Design the hub of a driven wheel for an indoor mobile robot. Distances run outward along the axle from the robot's middle plane.

- Axle: 25 mm, with a key 8 wide and 7 high, sunk 4 into the shaft, from 194 to 214 mm.
- A 30 mm sleeve stops the hub at 192 mm. Washers of 39 mm outside diameter clamp it from outside at 217 mm.
- A fixed bearing snout, 58 mm in diameter, reaches out to 189 mm. Screw heads round it reach 170 mm, within an 80 mm circle.
- A rubber tread, 44 wide with a 128 mm inner diameter, is moulded on, centred at 192.5 mm.
- Load: 285 N on the tread and 20 N m peak torque.
- Low weight helps, as the wheel is sprung.
- 400 a year.

The hub has to reach over a fixed bearing snout, so that the tread runs close to the bearings. It is turned from aluminium 6061-T6 bar for low weight, then anodised.

- The rim is 128 mm outside, from 170 to 215 mm. A 114 mm dish, 22 mm deep, clears the snout's end by 3 mm and is wider than the circle of screw heads. It leaves a 7 mm rim under the tread.
- The solid web behind the dish and the boss on it give a 25 mm long bore, enough for the whole key.
- The keyway is broached right through, 8 mm wide and 3.3 mm deep. At 20 N m the key presses with 20,000 / 12.5 = 1,600 N. On 3 × 12 mm of straight flank that is 44 MPa, well within this alloy's strength.
- A 58 mm boss stands 2 mm proud, so that the washers clamp on a face of its own.

CAD program (CadQuery, mm):

```python
"""Wheel hub."""

import cadquery as cq

WHEEL_D = 150
WHEEL_W = 45
WHEEL_Y = 215
TREAD_T = 11
HUB_D, HUB_DISH, HUB_FLOOR, HUB_BOSS_D, HUB_END = WHEEL_D - 2 * TREAD_T, 114, 192, 58, 217
AXLE_D = 25
WHEEL_KEY = (8, 7, 20, 4, 3.3, 204)
EDGE = 0.5  # lead-in chamfer on each corner that stands out

low = WHEEL_Y - WHEEL_W
outer = [
    (HUB_D / 2 - EDGE, low),
    (HUB_D / 2, low + EDGE),
    (HUB_D / 2, WHEEL_Y - EDGE),
    (HUB_D / 2 - EDGE, WHEEL_Y),
    (HUB_BOSS_D / 2, WHEEL_Y),
    (HUB_BOSS_D / 2, HUB_END - EDGE),
    (HUB_BOSS_D / 2 - EDGE, HUB_END),
]
bore = [
    (AXLE_D / 2 + EDGE, HUB_END),
    (AXLE_D / 2, HUB_END - EDGE),
    (AXLE_D / 2, HUB_FLOOR + EDGE),
    (AXLE_D / 2 + EDGE, HUB_FLOOR),
    (HUB_DISH / 2, HUB_FLOOR),
    (HUB_DISH / 2, low + EDGE),
    (HUB_DISH / 2 + EDGE, low),
]

hub = cq.Workplane("XZ").polyline(outer + bore).close().revolve(360, (0, 0, 0), (0, 1, 0))

keyway = cq.Workplane("XY").box(AXLE_D / 2 + WHEEL_KEY[4], WHEEL_KEY[0], HUB_END, centered=(False, True, False))

result = hub.cut(keyway)
```
